- Carries a guide roller on a camera carriage and adjusts its play against the rail by at least 0.7 mm in all.
- Datum: the lower face of the lower bearing.
- Above it stand two 688 bearings (8 mm bore, inner rings 10.6 mm outside), a spacer between them and a ring on top, 27 mm altogether. The carriage's seat follows.
- An M5 × 40 screw, with a head 9.5 mm across, comes from below through the axle. It enters the carriage's thread, 8.8 mm deep, and clamps the whole stack with 5 kN.
- Only the inner rings may be clamped.
- The axle is turned with a ring spanner while the screw is in place, then locked by the screw.
- 10,000 a year.

The screw's hole is drilled 0.4 mm off the axle's centre, so half a turn moves the roller by 0.8 mm. With a 5.1 mm hole in a 7.98 mm shank, the thinnest wall is still 1 mm.

The shank is 26.7 mm long in a 27 mm stack. Being 0.3 mm short, it never touches the carriage, and the screw's pull goes through the inner rings.

A shoulder 10.5 mm across and 0.5 mm high bears on the inner ring and clears the rest of the bearing. Outside the ring's 0.3 mm chamfer it bears on 28.5 mm², so 5 kN makes 175 MPa, which 7075-T6 carries with a wide margin.

Below the shoulder is a hexagon, 11 mm across flats and 5 mm high. It is wider than the screw's head, so a ring spanner passes over the head on to it. The head's 5.5 mm leaves 7.5 mm of screw in the carriage.

The axle is turned, then the hexagon is milled and the hole drilled in a jig.

CAD program (CadQuery, mm):

```python
"""Eccentric axle."""

import math
import cadquery as cq

ROLLER_H = 25
AXLE_D = 7.98
AXLE_BORE = 5.1
AXLE_HEAD_H = 5.5
AXLE_SHORT = 0.3
ECCENTRIC, AXLE_FLATS = 0.4, 11  # a ring spanner passes over the screw's head on to the hexagon
SPACER_D = 10.5
SHOULDER_H = 0.5
SEAT_RING_H = 2
AXLE_SHANK = ROLLER_H + SEAT_RING_H - AXLE_SHORT
AXLE_CORNERS = AXLE_FLATS / math.cos(math.radians(30))

axle = (
    cq.Workplane("XY", origin=(0, 0, -AXLE_HEAD_H))
    .polygon(6, AXLE_CORNERS)
    .extrude(AXLE_HEAD_H - SHOULDER_H)
    .faces(">Z").workplane()
    .circle(SPACER_D / 2)
    .extrude(SHOULDER_H)
    .faces(">Z").workplane()
    .circle(AXLE_D / 2)
    .extrude(AXLE_SHANK)
    .faces(">Z").edges()
    .chamfer(0.3)
    .faces(">Z").workplane(origin=(ECCENTRIC, 0, 0))
    .hole(AXLE_BORE)
)

result = axle
```
